- Fixed frame of a flat outrunner motor on a drone arm, a 20 mm tube along y. A plate 32 mm wide and 1.5 mm thick lies between arm and base. A like motor sits upside down on the arm's other side, its base 24 mm from this one. Datum: motor axis; z = 0 is the face toward the arm.
- Bearings 15 x 28 x 7: the first at z 3.5 to 10.5 holds 412 N both ways; the second at z 14.3 to 21.3 slides under 120 N of spring preload.
- Stator: 60 mm bore with a flat 29.5 from the axis, z 9.2 to 18.3. Coils hang down to z = 7.2 between radii 32 and 39. The air gap is 0.3 mm.
- Turning bell: 88 mm across, lower edge at z = 9.
- Arm side: M3 screws at (±9, ±15.6); 4 mm posts with M3 ends at (±13, ±20.5), 600 N each, two starting here and two ending here; 4 mm dowel at (0, -18.5); 9 mm lead port at (0, 22), lined by a bush whose flange, 10.8 mm across and 0.9 mm thick, lies flush with z = 0.
- About 135 W of heat, cooled by air; rain must drain.
- 1,000 a year.

The 0.3 mm air gap rules the process: both bearing seats and the stator's seat are turned in one chucking. 6061-T6 machines well and conducts the heat away.

The first bearing seat is 27.98 mm, a press fit, between a 1.5 mm shoulder and a circlip groove that hold thrust both ways. The second is 28.01 mm, so its bearing can slide. A flat on the stator's seat clocks the stack.

The floor is 6.5 mm thick. Two post holes are tapped M3 below a 1 mm counterbore, so a post's shoulder cannot seat before it has pulled tight. The other two are clear.

Two vents between radii 17.5 and 27 let air in on both sides of the arm. Four 10 mm ducts lead it to a trough 2.7 mm below the coils, and drain that trough when the motor stands upright. The rim stops at z = 8.2; behind the seam a lip rises to 9.0, so water has no straight way in.

The part in build123d (millimetres):

```python
"""Motor base."""

import math
from build123d import *

LEAD_IN = 0.3
SLIP = 0.03  # comes off the radius of the stator's seat, and off its flat's distance from the axis
POST_X, POST_Y = 13, 20.5
POST_CLEAR, POST_TAKE_UP = 4.2, 1  # the tapped holes are counterbored so deep for the shoulder
KEY_D = 4
KEY_Y = -18.5
KEY_PRESS = 0.02
MOTOR_SCREW_R, MOTOR_SCREW_ANGLE = 18, 30  # 4 x M3 on a 36 circle, off the tube's axis
MOTOR_SCREW_X = MOTOR_SCREW_R * math.sin(math.radians(MOTOR_SCREW_ANGLE))
MOTOR_SCREW_Y = MOTOR_SCREW_R * math.cos(math.radians(MOTOR_SCREW_ANGLE))
PORT_Y, PORT_D = 22, 9  # the hole through base, plate and tube
BUSH_FLANGE_D = 11
BUSH_FLANGE_T = 0.9
MOTOR_R = 44
BASE_FLAT_R, BASE_CONE_Z, BASE_RIM_Z, BASE_CONE_FILLET, BASE_RIM_FILLET = 28, 4.5, 8.2, 1.5, 1
BASE_LEDGE_R, BASE_DISH_R, BASE_DISH_Z = 31.2, 39.7, 4.5  # the trough under the coils
BASE_LIP_R, BASE_WELL_R, BASE_FLOOR = 40.6, 28.5, 6.5
BASE_TUBE_R, BASE_SHOULDER_R = 16.2, 12
VENT_R0, VENT_R1, VENT_ANGLE, VENT_FILLET = 17.5, 27, 90, 3.2
DUCT_W, DUCT_ANGLE = 10, 27  # from the vents to the trough, which they also drain
BEARING_D = 28
BEARING_W = 7
BEARING_Z = 3.5
BEARING_SEAT_D = BEARING_D - 0.02
FLOATING_SEAT_D = BEARING_D + 0.01
SHOULDER_T, SHIM_T = 1.5, 0.3
WAVE_T = 0.3
WAVE_H = 1.4
WAVE_WASHERS = 3  # nested, 40 N each
CIRCLIP_T = 1.2
CIRCLIP_GROOVE_D = 29.4
CIRCLIP_GROOVE_W = 1.3
SPACER_T = SHOULDER_T + SHIM_T + WAVE_H + (WAVE_WASHERS - 1) * WAVE_T
SHOULDER_Z = BEARING_Z + BEARING_W
CIRCLIP_Z = BEARING_Z - CIRCLIP_T
BEARING_2_Z = SHOULDER_Z + SPACER_T
BASE_H = BEARING_2_Z + BEARING_W
STATOR_BORE_R = 30
STATOR_FLAT = 29.5
STATOR_Z = 9.2
SHEET_T, SHEETS = 0.35, 26
STACK_H = SHEET_T * SHEETS
RING_Z = 9
UP = (Align.CENTER, Align.CENTER, Align.MIN)


def corners(x, y):
    return [(x, y), (-x, y), (-x, -y), (x, -y)]


POSTS = corners(POST_X, POST_Y)
POST_SEATS, POST_THREADS = POSTS[::2], POSTS[1::2]  # two posts start from each base, so both bases are alike
MOTOR_SCREWS = corners(MOTOR_SCREW_X, MOTOR_SCREW_Y)
DUCT_TURNS = [side + turn for side in (0, 180) for turn in (DUCT_ANGLE, -DUCT_ANGLE)]


def half_section(*points):
    """A turned outline in the XZ plane from corners (r, z); a third number rounds the corner."""
    with BuildSketch() as outline:
        Polygon(*[p[:2] for p in points], align=None)
        for r, z, *radius in points:
            if radius:
                fillet(outline.vertices().sort_by_distance((r, z, 0))[0], radius[0])
    return Plane.XZ * outline.sketch.face()


def sector_outline(r0, r1, apex, angle, radius):
    """A window about +x between two circles and two flanks, which meet at apex."""
    with BuildSketch() as outline:
        Circle(r1)
        Circle(r0, mode=Mode.SUBTRACT)
        spread = MOTOR_R * math.tan(math.radians(angle / 2))
        Polygon((apex, 0), (apex + MOTOR_R, -spread), (apex + MOTOR_R, spread), align=None, mode=Mode.INTERSECT)
        fillet([v for v in outline.vertices() if abs(v.Y) > 1], radius)
    return outline.sketch


def vent_outline():
    return sector_outline(VENT_R0, VENT_R1, 0, VENT_ANGLE, VENT_FILLET)


bore, floating, groove = BEARING_SEAT_D / 2, FLOATING_SEAT_D / 2, CIRCLIP_GROOVE_D / 2
seat, stack_top, vent = STATOR_BORE_R - SLIP, STATOR_Z + STACK_H, vent_outline()
with BuildPart() as base:
    revolve(half_section(
        (bore + LEAD_IN, 0), (BASE_FLAT_R, 0), (MOTOR_R, BASE_CONE_Z, BASE_CONE_FILLET), (MOTOR_R, BASE_RIM_Z, BASE_RIM_FILLET),
        (BASE_LIP_R, BASE_RIM_Z), (BASE_LIP_R, RING_Z), (BASE_DISH_R, RING_Z), (BASE_DISH_R, BASE_DISH_Z), (BASE_LEDGE_R, BASE_DISH_Z),
        (BASE_LEDGE_R, STATOR_Z), (seat, STATOR_Z), (seat, stack_top - LEAD_IN), (seat - LEAD_IN, stack_top), (BASE_WELL_R, stack_top),
        (BASE_WELL_R, BASE_FLOOR), (BASE_TUBE_R, BASE_FLOOR), (BASE_TUBE_R, BASE_H),
        (floating + LEAD_IN, BASE_H), (floating, BASE_H - LEAD_IN), (floating, SHOULDER_Z + SHOULDER_T), (BASE_SHOULDER_R, SHOULDER_Z + SHOULDER_T),
        (BASE_SHOULDER_R, SHOULDER_Z), (bore, SHOULDER_Z), (bore, CIRCLIP_Z + CIRCLIP_GROOVE_W), (groove, CIRCLIP_Z + CIRCLIP_GROOVE_W),
        (groove, CIRCLIP_Z), (bore, CIRCLIP_Z), (bore, LEAD_IN)), Axis.Z)
    with Locations((STATOR_FLAT - SLIP, 0, STATOR_Z)):  # the flat that clocks the stack
        Box(2, STATOR_BORE_R, STACK_H, align=(Align.MIN, Align.CENTER, Align.MIN), mode=Mode.SUBTRACT)
    with BuildSketch():
        with PolarLocations(0, 2):
            add(vent)
    extrude(amount=BASE_FLOOR, mode=Mode.SUBTRACT)
    with Locations(*[Rot(0, 0, turn) * Pos(BASE_WELL_R, 0, BASE_DISH_Z) for turn in DUCT_TURNS]):
        Box(DUCT_W, DUCT_W, stack_top, align=UP, mode=Mode.SUBTRACT)
    with Locations(*MOTOR_SCREWS, *POST_THREADS):
        Hole(3 / 2)
    with Locations(*POST_THREADS):
        Cylinder(POST_CLEAR / 2, POST_TAKE_UP, align=UP, mode=Mode.SUBTRACT)
    with Locations(*POST_SEATS):
        Hole(POST_CLEAR / 2)
    with Locations((0, KEY_Y)):
        Hole((KEY_D - KEY_PRESS) / 2)
    with Locations((0, PORT_Y)):
        Hole(PORT_D / 2)
        Cylinder(BUSH_FLANGE_D / 2, BUSH_FLANGE_T, align=UP, mode=Mode.SUBTRACT)

result = base.part
```
